Needed: a carrier for the lower idler wheel of a lifting belt, 300 a year. It also has to keep fingers out of the place where the belt runs onto the wheel, from the machine's inner side.

Datum: on the top face of a beam that runs along x, under the wheel's axis, in the plane x = 0 against which the wheel's pin is clamped.

- The beam's top spans y −47 to +13. It has slots for M6 nuts at y −32 and −2, free for x below 0.
- The pin is 8 mm, along x, at y 0 and z 42.
- The wheel fills x 3 to 21 and is 48 over its flanges. A mast stands at x 22.
- The belt rises on both sides of the wheel, at y ±23, and pulls it up with 400 N at x 12.
- The belt's clamp comes down to z 143.

One folded plate can be both carrier and guard. It is 5 mm S235, laser-cut, bent twice and powder coated.

The sole is 42 × 57 mm, with two 6.6 mm holes over the slots, 28 behind the pin's plane. The upright has an 8.2 mm hole for the pin. It is 72 wide above the sole and reaches z 125, which covers both runs of belt for 83 mm above the axis and stays 18 below the clamp.

From above, a plain upright would fall short. Between upright, mast and the two runs of belt it would leave an opening of about 22 × 40 mm, and fingers that reach over the edge would get to the wheel: ISO 13857 asks for at least 200 mm behind a slot 20 to 30 mm wide and up to 65 long, and here there are 83. So the top edge has a tongue, 28 wide about y 0 and bent toward the mast as far as x 20. It leaves 2 mm to the mast and 6 to 8 to each run of belt. Behind a slot that narrow 20 mm are enough, and the wheel's flanges lie 54 below the tongue. It can't be much wider: the carriage's guide block comes down past x 20 from y 16 on. A 3 mm slit on each side lets the tongue bend without tearing the upright.

The sole sets the thickness. The belt pulls 40 mm in front of the screws: 400 × 40 = 16 N m. The pin, at y 0, lies outside the pair of screws, so the one at y −2 holds practically the whole 400 × 54 / 14 = 1,543 N, and the sole bends mainly on that side. From its edge to midway between the screws, less the hole, the section modulus is 23.4 × 5² / 6 = 98 mm³, so the stress is about 164 MPa against a yield of 235. A 4 mm plate would be too thin: it has 62 mm³ there, which gives 256 MPa.

CAD program (CadQuery, mm):

```python
"""Foot bracket. Carries the lower idler, and keeps fingers from where the belt runs onto it"""

import cadquery as cq

CLEAR = {3: 3.4, 4: 4.5, 5: 5.5, 6: 6.6, 8: 9}  # ISO 273 medium
BRACKET = 5  # at 4 the sole would yield beside the near screw
WIDE = 60
CORE_AT = 15
CORES = (-CORE_AT, CORE_AT)
LADDER_Y = WIDE / 2
BELT_Y = 47
FOOT_IDLER = 42
FOOT_L = 42
FOOT_HOLE = 28
FOOT_H = 125
FOOT_Y = (-44, 28)
TONGUE_W = 28  # between the runs of belt, and clear of the carriage's guide block
TONGUE_X = 20
SLIT = 3
PIN_HOLE = 8.2

FOOT_HOLES = [(-FOOT_HOLE, LADDER_Y + c - BELT_Y) for c in CORES]

t, (front, back) = BRACKET, FOOT_Y
half, root = TONGUE_W / 2, FOOT_H - 3 * t  # the slits beside the tongue end one thickness below its bend
edge = half + SLIT

sole = (
    cq.Workplane("XZ", origin=(0, front, 0))
    .moveTo(-FOOT_L, 0)
    .lineTo(-2 * t, 0)
    .tangentArcPoint((0, 2 * t), relative=False)
    .lineTo(0, FOOT_IDLER)
    .lineTo(-t, FOOT_IDLER)
    .lineTo(-t, 2 * t)
    .tangentArcPoint((-2 * t, t), relative=False)
    .lineTo(-FOOT_L, t)
    .close()
    .extrude(-(WIDE - BELT_Y - front))
)

guard = (
    cq.Workplane("YZ")
    .polyline([
        (front, 4 * t), (back, 4 * t), (back, FOOT_H), (edge, FOOT_H),
        (edge, root), (-edge, root), (-edge, FOOT_H), (front, FOOT_H),
    ])
    .close()
    .extrude(-t)
    .edges("|X and (>Y or (<Y and >Z))")
    .fillet(t)
)

# the tongue closes the guard from above
tongue = (
    cq.Workplane("XZ")
    .moveTo(-t, root)
    .lineTo(-t, FOOT_H - 2 * t)
    .tangentArcPoint((t, FOOT_H), relative=False)
    .lineTo(TONGUE_X, FOOT_H)
    .lineTo(TONGUE_X, FOOT_H - t)
    .lineTo(t, FOOT_H - t)
    .tangentArcPoint((0, FOOT_H - 2 * t), relative=False)
    .lineTo(0, root)
    .close()
    .extrude(half, both=True)
)

foot_holes = cq.Workplane("XY").pushPoints(FOOT_HOLES).circle(CLEAR[6] / 2).extrude(t)
pin_hole = cq.Workplane("YZ").center(0, FOOT_IDLER).circle(PIN_HOLE / 2).extrude(-t)

result = sole.union(guard).union(tongue).cut(foot_holes).cut(pin_hole)
```
